Inside a washable litter drum, three screws come through the rear wall. They hold the drum's wheel and stub shaft on the outside, and need something to bite into on the inside. Wet litter must not collect round them or get out past them, and a cat must not meet a screw's tip.

Use the drum's axis and the wall's inner face as datum. The wall is flat out to a radius of 60 mm. The screws are 3.5 mm thread-forming ones at a radius of 17 mm, 120° apart, and stand 8.7 mm into the drum. A 7 mm hole in the wall, on the axis, must be covered too. Six bosses on the wall begin at a radius of 52 mm. Keep within 20 mm of the wall, so that litter slides past.

The shaft's load can pull on one screw with up to 70 N. Urine, detergent and warm water are normal. Volume: 100,000 a year.

A single closed cap can be the nut for all three screws and cover the holes as well. PP stands up to urine and washing, takes thread-forming screws and suits a simple two-part mould.

The cap is 56 mm across at the wall and 13 mm high. Three bosses, 7.3 mm across, run down to the wall, so the screws clamp plastic on plastic and do not bend the cap. Their holes are blind and 11.2 mm deep. The screws stand in by 8.7 mm, which leaves 2.5 mm at the end and a good length of thread for 70 N.

The shell is about 2 mm thick. Its side leans in from 28 to 26 mm radius, and a 2 mm radius rounds the top edge, so litter has no step to lodge on and the piece leaves the mould easily. The rim rests on the wall all round and covers the centre hole.

The model, in build123d:

```python
"""Hub cap. Y is the drum's axis, and the origin is the drum's centre, at its waist.

The wall's inner face lies at y = 215.7; the cap stands on it towards -Y, into the drum.
"""

import math
from build123d import *

FINE = 0.6
BOSS = 7
PILOT = 2.8
GLOBE_R, GLOBE_WALL, HUB_FLAT = 241, 2.8, 60
SKIN = [(640, 11), (250, 24), (63, 87)]  # arcs from the waist to the end wall: radius, and the slope at which each ends
HUB_SCREW_R = 17
DOWN = (0, 0, -1)
BACK = (0, 1, 0)
FRONT = (0, -1, 0)
RIGHT = (1, 0, 0)


def sin(a):
    return math.sin(math.radians(a))


def cos(a):
    return math.cos(math.radians(a))


def tan(a):
    return math.tan(math.radians(a))


def clock(angle, r, y=0):
    """The point at radius r from the Y axis, clockwise from the top as seen from the front."""
    return (r * sin(angle), y, r * cos(angle))


def post(at, way, d, length, draft=FINE):
    """A round boss or core pin, d across at its start, that narrows along way."""
    plane = Plane(at, z_dir=way)
    return Solid.make_cone(d / 2, d / 2 - length * tan(draft), length, plane) if draft else Solid.make_cylinder(d / 2, length, plane)


def pilot(at, way, d, depth):
    """The drafted core pin for a thread-forming screw; d is its mean diameter."""
    return post(at, way, d + depth * tan(FINE), depth)


MERIDIAN = Plane((0, 0, 0), x_dir=DOWN, z_dir=RIGHT)  # its x is the radius, its y is Y


def skin_arcs():
    r, y, start = GLOBE_R, 0, 0
    for radius, end in SKIN:
        centre = (r - radius * cos(start), y - radius * sin(start))
        yield centre, radius, start, end
        r, y, start = centre[0] + radius * cos(end), centre[1] + radius * sin(end), end


def skin(slope, inset=0):
    """(radius, y) of the point where the skin has that slope."""
    (r, y), radius = next((c, radius) for c, radius, start, end in skin_arcs() if slope <= end)
    return r + (radius - inset) * cos(slope), y + (radius - inset) * sin(slope)


def end_wall(r, inset=0):
    """Distance from the waist to the shallow cone that closes each end."""
    r0, y0 = skin(SKIN[-1][1], inset)
    return y0 + (r0 - max(r, HUB_FLAT)) / tan(SKIN[-1][1])


wall, height, r = end_wall(0, GLOBE_WALL), 13, 28
with BuildPart() as p:
    with BuildSketch(MERIDIAN):
        Polygon((0, wall - height), (r - 2, wall - height), (r, wall), (r - 2, wall), (r - 3.7, wall - height + 2), (0, wall - height + 2), align=None)
        fillet(vertices().filter_by(lambda v: 20 < v.X and v.Y < wall - 5), 2)
    revolve(axis=Axis.Y)
    for a in range(0, 360, 120):
        add(post(clock(a, HUB_SCREW_R, wall - height + 1), BACK, BOSS + 0.3, height - 1))
        add(pilot(clock(a, HUB_SCREW_R, wall), FRONT, PILOT, height - 1.8), mode=Mode.SUBTRACT)

result = p.part
```
